One of two beams under a shelf for wafer pods, spanning 2160 mm between end frames. Measure from its middle, with y positive towards the other beam.

- Frame screws: M6 into each end, at mid-height, y +35 and -45.5, reaching 20 mm in.
- Pod pins: 10 mm fitted shanks at x ±305, y -20, placed within 0.1 mm. Each carries 35 N; a hand may push 250 N at its tip, 33 mm above the top.
- Plates on top: M6 screws pass up through the beam at y +47.5, x ±135, ±475 and ±745; 6 mm dowels, tight, at y +45, x 0 and ±610.
- Fence brackets below: pairs of M6 screws at y 0, x -515 ±12 and 305 ±12; 5 mm spring pins at y +26 and -41, x -515 and 305.

The pods may bend it by 2 mm. 600 a year, cleanroom.

At 600 long pieces a year an extrusion pays, and it can build in the fixings for frame and brackets. The section is 110 x 30 mm in 6063-T6, with 3 mm walls and a 4.5 mm top. Two ports at mid-height are tapped M6, 24 mm deep, for the frame screws. A T-slot in the underside takes nuts for the brackets, where a 3 mm wall would hold few threads.

With I about 150,000 mm⁴, two loads of 35 N sag it 1.3 mm even on free ends.

The pin seats are reamed 10 H7 through both top and bottom walls, between the slot's side and a web. A hand's 250 N then becomes a couple over 26 mm, with about 590 N and 13 MPa of bearing in the top wall. A seat in the top alone would have only 4.5 mm to hold the pin upright.

The dowels are tight in the top wall. All holes are drilled in a jig, and the beam is anodised.

The part in CadQuery (millimetres):

```python
"""Front beam."""

import cadquery as cq

END_X = 1100                      # middle of an end frame
FRAME_T = 40
PITCH = 610
PLATE_X, SEAT_X = (-PITCH, 0, PITCH), (-PITCH / 2, PITCH / 2)
CLEAR = {4: 4.5, 5: 5.5, 6: 6.6}
PORT_D, PORT_BOSS, PORT_TAP, VOID_R = 5, 11, 24, 1.5   # extruded screw ports, tapped M6
SHELF_W = 310
WALL = 3
BEAM_L, BEAM_W, BEAM_H, BEAM_R = 2 * END_X - FRAME_T, 110, 30, 2
BEAM_Y, BEAM_PORTS = (SHELF_W - BEAM_W) / 2, (65, 145.5)
DECK_T, WEB_Y = 4.5, 133          # the beam's top wall and outer web
SLOT_W, SLOT_ROOM, SLOT_LIP, SLOT_DEEP, SLOT_R = 8.2, 20, 4.5, 12.2, 0.4   # T-slot 8 of the 40 series
PLATE_SCREW_X = 135
PLATE_SCREW_Y = 52.5
PLATE_SCREWS = [(x, y) for x in (-PLATE_SCREW_X, PLATE_SCREW_X) for y in (-PLATE_SCREW_Y, PLATE_SCREW_Y)]
SHELF_SCREWS = [(plate + x, y) for plate in PLATE_X for x, y in PLATE_SCREWS]
DOWEL_D = 6
DOWEL_FIT = 0.02
DOWEL_Y = 55
PLATE_DOWELS = [(0, -DOWEL_Y), (0, DOWEL_Y)]
SHELF_DOWELS = [(plate + x, y) for plate in PLATE_X for x, y in PLATE_DOWELS]
BRACKET_X = (-515, SEAT_X[1])
SPRING_PIN_D = 5
SPRING_PIN_Y = (74, 141)
SPRING_PINS = [(x, side * y) for x in BRACKET_X for side in (-1, 1) for y in SPRING_PIN_Y]
PIN_X, PIN_Y, LONE_PIN_Y = 115, 80, 120
PINS = [(-PIN_X, PIN_Y), (PIN_X, PIN_Y), (0, -LONE_PIN_Y)]
PIN_BORE = 10
ROW_PINS = [(seat + x, y) for seat in SEAT_X for x, y in PINS]


def beam_ports(side):
    return [side * (y - BEAM_Y) for y in BEAM_PORTS]


def on_beam(places, side):
    """Those places of a row that lie on its front (-1) or rear (+1) beam, from the middle of that beam."""
    return [(x, y - side * BEAM_Y) for x, y in places if y * side > 0]


def beam_section(side):
    """A smooth plank with three webs, a screw port on the inner web and on the outer wall, and a T-slot in the underside."""
    inner, outer = beam_ports(side)
    end = cq.Workplane("YZ", origin=(-BEAM_L / 2, 0, 0))

    webs = (
        end.pushPoints([(inner, 0), (0, 0), (side * (WEB_Y - BEAM_Y), 0)])
        .rect(WALL, BEAM_H)
        .extrude(BEAM_L)
    )
    inner_boss = (
        cq.Workplane(cq.Plane(origin=(-BEAM_L / 2, inner, 0), xDir=(0, 0, 1), normal=(1, 0, 0)))
        .circle(PORT_BOSS / 2)
        .extrude(BEAM_L)
    )
    outer_boss = (
        end.center(outer + side * WALL / 2, 0)
        .rect(PORT_BOSS + WALL, PORT_BOSS)
        .extrude(BEAM_L)
    )
    slot_walls = (
        end.center(0, -BEAM_H / 2)
        .rect(SLOT_ROOM + 2 * WALL, 2 * (SLOT_DEEP + WALL))
        .extrude(BEAM_L)
    )
    voids = (
        end.center(0, (WALL - DECK_T) / 2)
        .rect(BEAM_W - 2 * WALL, BEAM_H - WALL - DECK_T)
        .extrude(BEAM_L)
        .cut(webs)
        .cut(inner_boss)
        .cut(outer_boss)
        .cut(slot_walls)
        .edges("|X")
        .fillet(VOID_R)
    )

    slot_room = (
        end.center(0, (SLOT_DEEP + SLOT_LIP - BEAM_H) / 2)
        .rect(SLOT_ROOM, SLOT_DEEP - SLOT_LIP)
        .extrude(BEAM_L)
    )
    slot_mouth = (
        end.center(0, (SLOT_DEEP - BEAM_H) / 2)
        .rect(SLOT_W, SLOT_DEEP)
        .extrude(BEAM_L)
    )
    ports = end.pushPoints([(inner, 0), (outer, 0)]).circle(PORT_D / 2).extrude(BEAM_L)
    return (
        end.rect(BEAM_W, BEAM_H)
        .extrude(BEAM_L)
        .edges("|X")
        .fillet(BEAM_R)
        .cut(slot_room)
        .cut(slot_mouth)
        .edges("|X")
        .filter(lambda e: abs(e.Center().y) < SLOT_ROOM)
        .fillet(SLOT_R)
        .cut(voids)
        .cut(ports)
    )


side = -1

beam = beam_section(side)
for end in (-1, 1):
    beam = beam.cut(
        cq.Workplane("YZ", origin=(end * BEAM_L / 2, 0, 0))
        .pushPoints([(y, 0) for y in beam_ports(side)])
        .circle(3)
        .extrude(-end * PORT_TAP)
    )

top = cq.Workplane("XY", origin=(0, 0, BEAM_H / 2))
floor = cq.Workplane("XY", origin=(0, 0, WALL - BEAM_H / 2))   # inside of the bottom wall

beam = beam.copyWorkplane(top).pushPoints(on_beam(SHELF_SCREWS, side)).hole(CLEAR[6])
beam = beam.copyWorkplane(top).pushPoints(on_beam(ROW_PINS, side)).hole(PIN_BORE)
beam = beam.copyWorkplane(top).pushPoints(on_beam(SHELF_DOWELS, side)).hole(DOWEL_D - DOWEL_FIT, DECK_T)
beam = beam.copyWorkplane(floor).pushPoints(on_beam(SPRING_PINS, side)).hole(SPRING_PIN_D, WALL)

result = beam
```
